Inside a spring cylinder on a robot arm, two nested coil springs push on this piston, and a rod through their middle pulls it down on them. It slides 255 mm in a greased steel tube with every stroke of the arm. 150 a year.

Datum: the outer spring's seat, upward positive, springs below.

- Tube bore: 168 mm.
- Outer spring: 122 mm inside, 158 mm outside, 9.5 kN at most.
- Inner spring: 87 mm inside, 113 mm outside, 5.0 kN at most; its seat is at −5 mm.
- Rod: 40 mm across, its end face at −15 mm, with an M20 thread in its centre.
- Two jack screws, 70 mm from the axis, press on the top at assembly. Backed off, their tips stand at 35 mm.
- Both springs must stay centred.

A piston that slides on steel in grease should not gall, so I turn it from cast iron bar. The loads allow it: the bending beside the boss is under 10 MPa.

The rim is 167.2 mm across and 25 mm thick. That leaves 0.4 mm a side in the tube, a long enough guide, and 10 mm under the backed-off jack screws. The top is flat, so the screws can press anywhere on their circle.

Below, two steps do the centring. A 120 mm step, 5 mm high, fits inside the outer spring and is itself the inner spring's seat. An 84 mm boss goes 10 mm further, into the inner spring, and meets the rod's end.

One 22 mm hole takes an M20 screw from above, which clamps the piston to the rod. Its head carries 14.5 kN on about 330 mm², or 44 MPa, before tightening is counted.

The part in FreeCAD (millimetres):

```python
"""Piston."""

import FreeCAD as App
import Part
from FreeCAD import Vector

LEAD_IN = 1
CLEAR = {3: 3.4, 4: 4.5, 5: 5.5, 6: 6.6, 8: 9, 10: 11, 12: 13.5, 16: 17.5, 20: 22}
CAN_D = 180
CAN_WALL = 6
PISTON_T, PISTON_BOSS, SPRING_STEP = 25, (84, 15), (120, 5)  # the step centres the outer spring and bears the inner


def lower_edge(shape, z):
    """The circular edge at height z."""
    return [e for e in shape.Edges if isinstance(e.Curve, Part.Circle) and abs(e.CenterOfMass.z - z) < 0.01]


CAN_BORE = CAN_D - 2 * CAN_WALL

boss = Part.makeCylinder(PISTON_BOSS[0] / 2, PISTON_BOSS[1] - SPRING_STEP[1], Vector(0, 0, -PISTON_BOSS[1]))
boss = boss.makeChamfer(LEAD_IN, lower_edge(boss, -PISTON_BOSS[1]))

step = Part.makeCylinder(SPRING_STEP[0] / 2, SPRING_STEP[1], Vector(0, 0, -SPRING_STEP[1]))
step = step.makeChamfer(LEAD_IN, lower_edge(step, -SPRING_STEP[1]))

head = Part.makeCylinder((CAN_BORE - 0.8) / 2, PISTON_T)
head = head.makeChamfer(LEAD_IN, [e for e in head.Edges if isinstance(e.Curve, Part.Circle)])

piston = head.multiFuse([step, boss]).removeSplitter()
hole = Part.makeCylinder(CLEAR[20] / 2, PISTON_T + PISTON_BOSS[1], Vector(0, 0, -PISTON_BOSS[1]))
piston = piston.cut(hole)

result = piston
Part.show(result)
```
